A drone's arm, a 36 × 1 mm tube, needs a root that plugs into the hub by hand. Datum: the socket's end face; "in" is toward the hub.

- Socket bore 34 H8; other parts begin 47.5 mm in. A 4 mm key stands at the top, 27 mm in, reaching to 14.2 mm from the axis.
- A collar draws the arm home. Its M42 × 1.5 thread has a 40.4 mm core, and its 35.3 mm lip pulls on a face 3 mm out from the datum. The tube's end, 8 mm out, must stop the lip.
- The tube has a 3.1 mm hole underneath, 7 mm from its end, for a locating screw.
- A contact carrier, 26.6 mm across, enters the tip by 22 mm and is held by an M3 screw from below, 27 mm in from the datum.
- Seal against rain with an O-ring of 31.5 × 1.5 mm.
- Bending 26 N m, reversing. Yearly quantity: 360.

Fit and seal ask for true round surfaces, so the spigot is turned from thick tube and only the keyway is milled.

The barrel is 33.95 mm across and 45 mm long, enough length to carry the bending without rocking. A 40 mm flange seats on the socket and still passes the collar's thread. Behind it, a 35 mm neck lets the lip sit between flange and tube, so the collar cannot be lost.

The tail is 33.6 mm across and bonded 40 mm deep in the tube, with 0.2 mm for glue. The O-ring groove leaves 1.25 mm for the 1.5 mm cord, a squeeze of a sixth. It is also the weakest section outside the bond: 26 N m / 1,412 mm³ = 18 MPa.

The keyway, 4.1 mm wide, runs 22 mm from the tip and ends 2 mm past the seated key. Two M3 threads underneath hold carrier and tube.

The model, in CadQuery:

```python
"""Arm spigot."""

import cadquery as cq

GLUE = 0.4  # play on the diameter of a bonded sleeve
SLEEVE_L = 40  # overlap of each bonded sleeve
KEYWAY_W = 4.1
KEYWAY_L = 22
SPIGOT_SET_X = -27
SPIGOT_D, SPIGOT_L, SPIGOT_BORE, SPIGOT_TAIL_BORE, SPIGOT_STEP_X = 33.95, 45, 27, 30, 19  # 34 f7
FLANGE_D, FLANGE_T, SPIGOT_NECK_D, SPIGOT_NECK_L = 40, 3, 35, 5
SEAL_D = 31.5
SEAL_W = 2.1
SEAL_X = -7
CLOCK_X = 7
TUBE_D, TUBE_WALL = 36, 1  # wall


def spigot_profile():
    """Outside of the spigot from its tip to its tail, as (x, radius)."""
    barrel, seal, flange, neck = SPIGOT_D / 2, SEAL_D / 2, FLANGE_D / 2, SPIGOT_NECK_D / 2
    tail, tube = TUBE_D / 2 - TUBE_WALL - GLUE / 2, FLANGE_T + SPIGOT_NECK_L
    return [(-SPIGOT_L, barrel - 0.6), (1.5 - SPIGOT_L, barrel), (SEAL_X - SEAL_W / 2, barrel), (SEAL_X - SEAL_W / 2, seal), (SEAL_X + SEAL_W / 2, seal), (SEAL_X + SEAL_W / 2, barrel),
            (0, barrel), (0, flange), (FLANGE_T, flange), (FLANGE_T, neck), (tube, neck), (tube, tail), (tube + SLEEVE_L - 0.6, tail), (tube + SLEEVE_L, tail - 0.6)]


tube = FLANGE_T + SPIGOT_NECK_L
bore, tail = SPIGOT_BORE / 2, SPIGOT_TAIL_BORE / 2
inside = [(tube + SLEEVE_L, tail + 0.4), (tube + SLEEVE_L - 0.4, tail), (SPIGOT_STEP_X + tail - bore, tail), (SPIGOT_STEP_X, bore), (0.4 - SPIGOT_L, bore), (-SPIGOT_L, bore + 0.4)]
keyway = cq.Workplane("XY").center(-SPIGOT_L, 0).slot2D(2 * KEYWAY_L, KEYWAY_W).extrude(SPIGOT_D)
holes = (
    cq.Workplane("XY")
    .pushPoints([(SPIGOT_SET_X, 0), (tube + CLOCK_X, 0)])
    .circle(1.5)
    .extrude(-SPIGOT_D)
)
spigot = (
    cq.Workplane("XY")
    .polyline(spigot_profile() + inside)
    .close()
    .revolve(360, (0, 0, 0), (1, 0, 0))
    .cut(keyway)
    .cut(holes)
)

result = spigot
```
